A cable drum is built from a tube, two sheet flanges and one hub at each end. This is the hub.

- Datum: the drum's middle plane; sizes hold for either end.
- Shaft 20 mm, with a 6 mm key at least 20 long.
- Core tube: outside 127, inside 120.65, ending at 99.
- Flange: 3 mm sheet with a 36.5 mm hole, lying on the hub at 102.
- Four M6 tie rods on a 46 mm radius clamp the whole drum together.
- The next part on the shaft, a sprocket or a slip ring, must be held off at 117.35.
- Torque 30 N m at the peak; one hub may have to carry all of it. The full drum weighs about 13 kg.
- Damp, dirty cable. 80 a year.

The hub centres three parts and passes on torque, all round one axis, so it is turned from a sawn disc of 6061, then drilled and broached.

A pilot of 120.25 mm enters the tube with 0.4 mm to spare and is 7 mm long. A 3 mm lip of the tube's own diameter covers its end, so tube and lip make one smooth core for the cable. The tie rods pull lip, tube and flange tight, and no weld is needed.

A 36 mm boss centres the flange and runs on to 117.35, where it spaces the next part without a loose sleeve. It also lengthens the bore to 25 mm. If one hub takes all 30 N m, its key pushes with 3 kN on about 14 x 2.5 mm of flank: 86 MPa, against the alloy's 240. That is why aluminium is enough here.

The part in CadQuery (millimetres):

```python
"""Drum hub."""

import cadquery as cq

CLEAR = {1.6: 1.8, 2: 2.4, 2.5: 2.9, 3: 3.4, 4: 4.5, 5: 5.5, 6: 6.6, 8: 9}
KEYWAY = {4: (2.5, 1.8), 5: (3, 2.3), 6: (3.5, 2.8)}  # DIN 6885: depth in shaft, in hub
LEAD_IN = 0.5
DRUM_W = 204
CORE_D, CORE_WALL, HUB_LIP, HUB_T, HUB_D = 127, 3.175, 3, 10, 36
TIE_RODS = dict(radius=46, startAngle=45, angle=360, count=4)
DRUM_SHAFT_D = 20
TOOTH_T = 5.3
DRIVE_CHAIN = dict(x=120)

face, end, pilot = DRUM_W / 2, DRIVE_CHAIN["x"] - TOOTH_T / 2, CORE_D - 2 * CORE_WALL - 0.4
key_reach = DRUM_SHAFT_D / 2 + KEYWAY[6][1]

hub = (
    cq.Workplane("XY", origin=(0, 0, face - HUB_T))
    .circle(pilot / 2)
    .extrude(HUB_T - HUB_LIP)
    .faces("<Z")
    .chamfer(1)
    .faces(">Z")
    .workplane()
    .circle(CORE_D / 2)
    .extrude(HUB_LIP)
    .faces(">Z")
    .workplane()
    .circle(HUB_D / 2)
    .extrude(end - face)
    .faces(">Z")
    .chamfer(LEAD_IN)
    .faces(">Z")
    .workplane()
    .hole(DRUM_SHAFT_D)
    .faces("<Z or >Z")
    .edges(cq.selectors.RadiusNthSelector(0))
    .chamfer(LEAD_IN)
)

# tie rod holes
hub = (
    hub.copyWorkplane(cq.Workplane("XY", origin=(0, 0, face)))
    .polarArray(**TIE_RODS)
    .hole(CLEAR[6])
)

# keyway
hub = (
    hub.copyWorkplane(cq.Workplane("XY", origin=(0, 0, face - HUB_T)))
    .center(key_reach / 2, 0)
    .rect(key_reach, 6)
    .cutBlind(end - face + HUB_T)
)

result = hub
```
